Crossed slides step the wafer in a hand-operated prober. This one moves front to back and carries the left-right axis, up to 2 kg. Datum: centre of its carriage, z from the lower rail's seat, x right, y back.

- Carriage: top at z 13, 27 mm wide, M3 threads at x ±10, y ±10. Travel ±26.3 mm.
- Fixed stop pins at x 0, y ±51.5 reach z 11.
- Lead nut: 12.04 x 12 mm body, 16 mm flange on a face at y −25; M8 screw at x 25, z 14. A spring pushes the flange back with up to 14 N.
- Upper rail: seat at z 23, 97 x 12 mm along x, M3 screws at x ±12.5 and ±37.5. Its carriage, 45.4 mm long, also travels ±26.3 mm.
- Screw bracket on the same seat: x 75 to 87, y 9 to 41, M4 screws at x 81, y 14 and 36.
- No play; 40 a year.

Everything that must be square meets in this one plate, so it is milled from 6061-T6 and black anodised. It measures 144 x 67 x 18 mm; the long right end carries the bracket.

A channel 28 mm wide runs right through the underside. Lower rail and stop pins pass along it, and 10 mm of metal remains over the carriage. One channel wall lies against the carriage's side as its datum; the other stands 1 mm clear. On top, two 3 mm dowels at y 7.5 do the same for the upper rail, whose side then lies at y 6.

The carriage screws are sunk 5 mm. Their recesses begin at y 7, just clear of the rail, so they can be tightened with it in place. Pressed 5 mm pins stop the upper carriage. They stand at 26.3 + 45.4/2 + 2.5 = 51.5 mm. The nut's seat is 12 mm, with a 9 mm bore behind it that clears the screw.

CAD program (CadQuery, mm):

```python
"""Y slide."""

import cadquery as cq

PRESS = 0.02  # a dowel's hole is reamed so much under size
RAIL_HOLES = (-37.5, -12.5, 12.5, 37.5)
CAR_L = 45.4
CAR_W = 27
CAR_H = 13
CAR_HOLES = [(x, y) for x in (-10, 10) for y in (-10, 10)]
END_PIN, TRAVEL, DATUM_PINS = 5, 26.3, [(x, 7.5) for x in RAIL_HOLES[::3]]
END_PINS = [side * (TRAVEL + (CAR_L + END_PIN) / 2) for side in (-1, 1)]
SLIDE_LOW, SLIDE_FACE, SLIDE_TOP = 5, 25, 23
LEAD_Y = 25
LEAD_Z = 14
BRACKET_X = 75
BRACKET_T = 12
BRACKET_HOLES = [(BRACKET_X + BRACKET_T / 2, LEAD_Y + s) for s in (-11, 11)]
NUT_L = 12


def block(x, y, z):
    """A box between limits."""
    return cq.Workplane("XY", origin=(x[0], y[0], z[0])).box(
        x[1] - x[0], y[1] - y[0], z[1] - z[0], centered=False
    )


slide = (
    block((-57, BRACKET_X + BRACKET_T), (-SLIDE_FACE, 42), (SLIDE_LOW, SLIDE_TOP))
    .edges("|Z")
    .fillet(3)
)

# a channel over the carriage, its screws, and the lead nut's seat
slide = slide.cut(
    block((-CAR_W / 2, CAR_W / 2 + 1), (-100, 100), (0, CAR_H))  # one wall is the carriage's datum
)
slide = (
    slide.copyWorkplane(cq.Workplane("XY", origin=(0, 0, SLIDE_TOP)))
    .pushPoints(CAR_HOLES)
    .cboreHole(3.4, 6, SLIDE_TOP - (CAR_H + 5))
)
slide = (
    slide.copyWorkplane(cq.Workplane("XZ", origin=(0, -SLIDE_FACE, 0)))
    .pushPoints([(LEAD_Y, LEAD_Z)])
    .cboreHole(9, 12, NUT_L + 2)
)

slide = (
    slide.copyWorkplane(cq.Workplane("XY", origin=(0, 0, SLIDE_TOP)))
    .pushPoints([(x, 0) for x in RAIL_HOLES])
    .hole(3)
    .pushPoints([(x, 0) for x in END_PINS])
    .hole(END_PIN - PRESS)
    .pushPoints(BRACKET_HOLES)
    .hole(4)
    .pushPoints(DATUM_PINS)
    .hole(3 - PRESS, 8)
)

result = slide
```
